On a drive wheel's fixed axle, two bearing inner rings are clamped by a nut, and the hub's rear seal has to run on that same nut. Zero is the bearing's outer face:

- 0 to 6: plain axle, 119.975 across;
- 6 to 9: relief, 117.6;
- 9 to 17: thread M120 × 1.5;
- 17: the end housing's face, fixed.

The seal, for a 130 mm track, turns with the hub between 1 and 11, in a 150 bore. It is already in place when the nut goes on. Wheel speed is 112 rpm, with damp dust outside and grease inside.

Clamping force is 12 kN, which takes about 250 N m of tightening. The tool can only reach the nut from its outer end. Once tight, it must not work loose or leak along the thread. Allow for 1,000 a year.

A nut alone could be soft, but a seal lip and grit would wear a groove in it. I turn it from C45, induction-harden the outside and grind it to 130 as the lip's track.

A thread doesn't centre well enough for a seal. So the first 9 mm is a plain bore, 0.05 over the axle, and the track is ground true to it; 6 mm of the bore ride on the axle. The thread follows from station 9. The nut is 16 long and ends 1 mm short of the end housing.

Its leading edge is a cone from 128 to 130 over 2 mm, which lifts the seal's lip as the nut goes in. Four slots, 10 wide and 2.5 deep, in the outer face take a castle socket for the 250 N m. They lie beyond the seal and don't cut its track.

Hardening can warp so thin a nut, so face, bore and thread are finish-turned after it, in one chucking, and the face clamps the ring squarely. The track is ground last, on a mandrel in that bore. A sealing thread lock stops both loosening and leakage.

The part in OpenSCAD (millimetres):

```openscad
// Hub nut. Z runs outward along the axle; the bearing's outer face, zero in the brief, is at z = 66 here.

$fn = 360;
eps = 0.01;

BEARING_6824 = [120, 150, 16];
HUB_SEAL = [130, 150, 10];
COLLAR_FACE = 4;
NUT_THREAD = 119.8;
NUT_RELIEF = [117.6, 3];
NUT_L = 16;
NUT_PILOT_L = 6;
NUT_PLAY = 0.05;
NUT_SLOTS = 4;
NUT_SLOT = [10, 2.5];  // the slots take a castle socket: 250 N m clamp with 12 kN
AXLE_PLAY = 0.025;
HUB_SHOULDER = 30;
HUB_BEARINGS = [COLLAR_FACE, COLLAR_FACE + BEARING_6824[2] + HUB_SHOULDER];
NUT_START = HUB_BEARINGS[1] + BEARING_6824[2];
THREAD_START = NUT_START + NUT_PILOT_L + NUT_RELIEF[1];
AXLE_D = BEARING_6824[0] - AXLE_PLAY;
NUT_BORE = AXLE_D + NUT_PLAY;
NUT_END = NUT_START + NUT_L;
NUT_OUTSIDE = [[HUB_SEAL[0] - 2, NUT_START], [HUB_SEAL[0], NUT_START + 2], [HUB_SEAL[0], NUT_END, 0.5]];
NUT_INSIDE = [[NUT_BORE, NUT_START, 0.5], [NUT_BORE, THREAD_START], [NUT_THREAD, THREAD_START], [NUT_THREAD, NUT_END]];

function reverse(list) = [for (k = [len(list) - 1 : -1 : 0]) list[k]];

// A half section as [diameter, station, chamfer], turned into [radius, station] with its chamfers cut.
function outline(section) =
    let (n = len(section), corners = [for (p = section) [p[0] / 2, p[1]]])
    [for (k = [0 : n - 1])
        each len(section[k]) > 2
            ? [for (step = [-1, 1])
                let (edge = corners[(k + step + n) % n] - corners[k])
                corners[k] + edge / norm(edge) * section[k][2]]
            : [corners[k]]];

module nut() {
    difference() {
        rotate_extrude()
            polygon(outline(concat(NUT_OUTSIDE, reverse(NUT_INSIDE))));

        for (k = [0 : NUT_SLOTS - 1])
            rotate([0, 0, k * 360 / NUT_SLOTS])
                translate([NUT_THREAD / 2 - NUT_SLOT[0], -NUT_SLOT[0] / 2, NUT_END - NUT_SLOT[1]])
                    cube([2 * NUT_SLOT[0], NUT_SLOT[0], NUT_SLOT[1] + eps]);
    }
}

nut();
```
